- Two mast sections, extruded in aluminium, stand end to end. This part clamps them together from inside; separate dowels align them.
- Room: a straight void, 22.3 × 14.3, runs through both sections.
- Datum: the joint. Screw holes for M6 lie 30 and 93 above and below it, on the void's centreline, and pass through the wall beside its 22.3 mm side.
- M6 × 25 screws reach 13 mm into the void.
- The mast is taken apart at every hire. The part may stay in the lower section.
- Worst bending at a joint: 40 N·m across the 14.3 mm direction, together with 21 N·m across the 22.3 mm direction.
- Needed: 200 a year, two for each machine.

A bar that nearly fills the void gives the most strength and, once inside, needs no guiding. I take bright flat bar, 22 × 14 mm, which slides in with 0.3 mm of play and still does so after thin zinc plating.

Steel is chosen for the threads. Crews drive the same screws at every hire, and M6 in 14 mm of steel stands that better than in aluminium. The 14 mm depth also takes the whole 13 mm of screw.

Four threads match the mast's holes, two in each section. The bar is 220 mm long, so 17 mm remain beyond the outer screws. The screws draw it flat against one wall of the void.

Through a screw hole, the weakest place, 40 N·m gives 40,000 / 523 = 76 MPa and 21 N·m adds 19 MPa. Together that is 95 MPa, against a yield of 235.

Sawing, tapping and zinc plating are not quite all it needs. The upper section has to find the bar within 0.3 mm at every hire, and would catch on the edges of square ends. So the four edges of each end have a 2 mm chamfer, which leaves 15 mm of full section beyond the outer screws, and the burrs of saw and tap come off before plating.

The part in CadQuery (millimetres):

```python
"""Mast coupling."""

import cadquery as cq

COUPLING, COUPLING_SCREWS = (22, 14, 220), (-93, -30, 30, 93)
COUPLING_CHAMFER = 2  # leads the upper section over the bar
COUPLING_THREAD = 6  # tapped right through

COUPLING_HOLES = [(0, z) for z in COUPLING_SCREWS]

bar = (
    cq.Workplane("XY")
    .box(*COUPLING)
    .faces("<Z or >Z")
    .edges()
    .chamfer(COUPLING_CHAMFER)
    .copyWorkplane(cq.Workplane("XZ", origin=(0, -COUPLING[1] / 2, 0)))
    .pushPoints(COUPLING_HOLES)
    .hole(COUPLING_THREAD)  # deburred before plating
)

result = bar
```
